Two power sockets of one pole sit side by side in a battery's front panel, and a conductor has to join them to each other and to the main bar. Their tails are 14 mm wide, with level tops and M6 threads 40 mm apart. Taking the point midway between these threads as datum, the main bar, 25 wide, is bolted on from above with an M6 at 20.5 mm to the rear, where no spanner reaches underneath. The sockets' plastic spigots end 13.5 mm ahead of the line of threads. Up to 100 A flows to the bar, or straight across from socket to socket when modules are chained. It works indoors in still air; the yearly need is 8,000.

A flat T of 2 mm copper does both jobs without a fold, and at 8,000 a year a compound die can pierce and blank it in one stroke. Tin protects the joints.

The crossbar is 62 × 25 mm. Its 50 mm² carries 100 A at 2 A/mm², whether the current turns to the bar or goes across. Half its width, 12.5, stays 1 mm clear of the spigots. The tongue is as wide as the main bar it meets.

Two 6.6 mm holes pass the tails' M6 bolts. The tongue's hole is 8.7 mm, for a clinch nut pressed in from below, so the bar can be bolted from above alone. At the holes the section is smaller, but there the tails or the bar lie against it and share the current. All corners have a 2 mm radius.

The part in build123d (millimetres):

```python
"""Socket bridge. Joins the tails of a pair of sockets; its tongue has a clinch nut for the main bar."""

from build123d import *

CLEARANCE = {4: 4.5, 5: 5.5, 6: 6.6, 8: 9}
CLINCH = {4: (5.4, 7.9, 2), 5: (6.4, 8.7, 2), 6: (8.7, 11, 4)}  # shank, body, height
SOCKET_PITCH = 40
TAIL_HOLE_Y = 24
BAR_W = 25
BAR_T = 2
BAR_CORNER_R = 2
TONGUE_Y = 44.5
BRIDGE_L = 62

tongue = TONGUE_Y - TAIL_HOLE_Y
with BuildPart() as bridge:
    with BuildSketch() as blank:
        Rectangle(BRIDGE_L, BAR_W)
        with Locations((0, tongue)):
            Rectangle(BAR_W, BAR_W)
        fillet(blank.vertices(), BAR_CORNER_R)
        with GridLocations(SOCKET_PITCH, 0, 2, 1):
            Circle(CLEARANCE[6] / 2, mode=Mode.SUBTRACT)
        with Locations((0, tongue)):
            Circle(CLINCH[6][0] / 2, mode=Mode.SUBTRACT)
    extrude(amount=BAR_T)

result = bridge.part
```
